Pumps, valves and tube joints hang on the rear face of an upright panel in a urine analyser. Any of them may leak. Design what catches the liquid. Take y backward from the panel's rear face, x from its middle, z from the deck it stands on.

- Joints lie within x ±142 and up to y 56.
- The panel is 1.5 mm thick and stands on two legs; the gap between them is 302 mm wide and 25 mm high. Drops running down the panel must be caught too.
- The deck ends at y 33. It has M3 threads at x ±100, y 26; their screws come with PTFE washers, 8 mm across and 1 mm thick.
- Behind it a hose way opens downward: 44 mm bore, centred at x 0, y 60, its rim 1 mm below the deck's top.
- A bulkhead drain with M10 thread and a 14 mm flange leads to the waste can. The flange is 1 mm thick, on a silicone gasket squeezed to 0.4 mm.
- If the drain blocks, 0.25 l must stay inside.
- Liquids: urine, stain, diluent, cleaner. Yearly need: 200.

A shallow open tray reaches through the gap between the panel's legs, so it catches both falling drops and what runs down the panel. It is 300 x 86 mm at the rim, with 1 mm free at each leg, and covers y -17 to 69, past every joint.

At 16 mm high it passes under the panel with 9 mm to spare. Inside it measures about 295 x 81 x 14 mm, or 0.33 l.

The deck is level and so is the tray's floor. The drain therefore sits in a sump 1.8 mm deep, at y 50. That is behind the deck's edge, so the sump can hang lower than the deck and into the mouth of the hose way.

PP stands the liquids. Vacuum forming suits a shape this plain: 1.9 mm walls, 5 degrees of draft, 4 mm outer edges and 12 mm corners. After trimming, the drain hole and two 3.4 mm screw holes are drilled. All three lie below the liquid if the drain blocks, so the screws' heads must seal on their PTFE washers, and the drain's flange on its gasket.

CAD program (build123d, mm):

```python
"""Leak tray. It lies under every pump, valve and joint of the fluid panel, and under the panel's lower edge. It holds 0.3 l, and drains to the waste can.
Drawn bottom up from the middle of its rim, with y forward and z down. Turned over about x, that point lies at x 0, y 26, z 16 in the analyser."""

import math
from build123d import *

CLEAR = {3: 3.4, 4: 4.5, 5: 5.5, 6: 6.6}
DRAIN_D = 10.2
LEAK_TRAY = (300, 86, 16)
LEAK_WALL = 1.9
LEAK_DRAIN = 24
LEAK_SCREWS = [(-100, 0), (100, 0)]
PAN_DRAFT = 5
PAN_EDGE = 4
SUMP_R = 11.5
SUMP_DEPTH = 1.8
SUMP_DRAFT = 30


def outline(corners, inset=0):
    """A closed outline through corners (x, y, radius)."""
    with BuildSketch() as shape:
        with BuildLine():
            FilletPolyline([c[:2] for c in corners], radius=[c[2] for c in corners], close=True)
        make_face()
        if inset:
            offset(amount=-inset)
    face = shape.face()
    return Sketch([face if face.normal_at().Z > 0 else -face])


def oblong(length, width, radius):
    return [(x * length / 2, y * width / 2, radius) for x, y in ((-1, -1), (1, -1), (1, 1), (-1, 1))]


def rods(d, axis, spots, start, end, mode=Mode.ADD):
    """Round bars along an axis, at spots (y, z) for "x", (x, z) for "y" and (x, y) for "z"."""
    turn, place = {"x": ((0, 90, 0), lambda u, v, w: (w, u, v)), "y": ((90, 0, 0), lambda u, v, w: (u, w, v)), "z": ((0, 0, 0), lambda u, v, w: (u, v, w))}[axis]
    with Locations(*[place(u, v, (start + end) / 2) for u, v in spots]):
        Cylinder(d / 2, abs(end - start), rotation=turn, mode=mode)


def holes(d, axis, spots, start, end):
    rods(d, axis, spots, start, end, Mode.SUBTRACT)


def drawn(corners, height, draft, edge, inset=0, below=0):
    """The body of a formed cover, with its draft and its rounded edge; with inset, the room inside it."""
    lean = math.radians(draft)
    with BuildPart() as body:
        extrude(Pos(0, 0, -below) * outline(corners, inset / math.cos(lean) - below * math.tan(lean)), amount=height - inset + below, taper=draft)
        fillet(body.faces().sort_by(Axis.Z)[-1].edges(), edge - inset)
    return body.part


def sump(place, top, inset):
    """The sump of a pan that lies bottom up, with its floor at the height top."""
    lean = math.radians(SUMP_DRAFT)
    mouth = SUMP_R + inset * (math.tan(lean) - 1 / math.cos(lean))
    with Locations((*place, top + SUMP_DEPTH / 2)):
        Cone(mouth, mouth - SUMP_DEPTH * math.tan(lean), SUMP_DEPTH)


LEAK_SUMP = (0, -LEAK_DRAIN)


def leak_tray_body(inset=0, below=0):
    """Bottom up; with inset, the room inside it."""
    length, width, height = LEAK_TRAY
    with BuildPart() as body:
        add(drawn(oblong(length, width, 12), height, PAN_DRAFT, PAN_EDGE, inset, below))
        sump(LEAK_SUMP, height - inset, inset)
    return body.part


with BuildPart() as tray:
    add(leak_tray_body())
    add(leak_tray_body(LEAK_WALL), mode=Mode.SUBTRACT)
    holes(DRAIN_D, "z", [LEAK_SUMP], 0, LEAK_TRAY[2] + SUMP_DEPTH)
    holes(CLEAR[3], "z", LEAK_SCREWS, 0, LEAK_TRAY[2])

result = tray.part
```
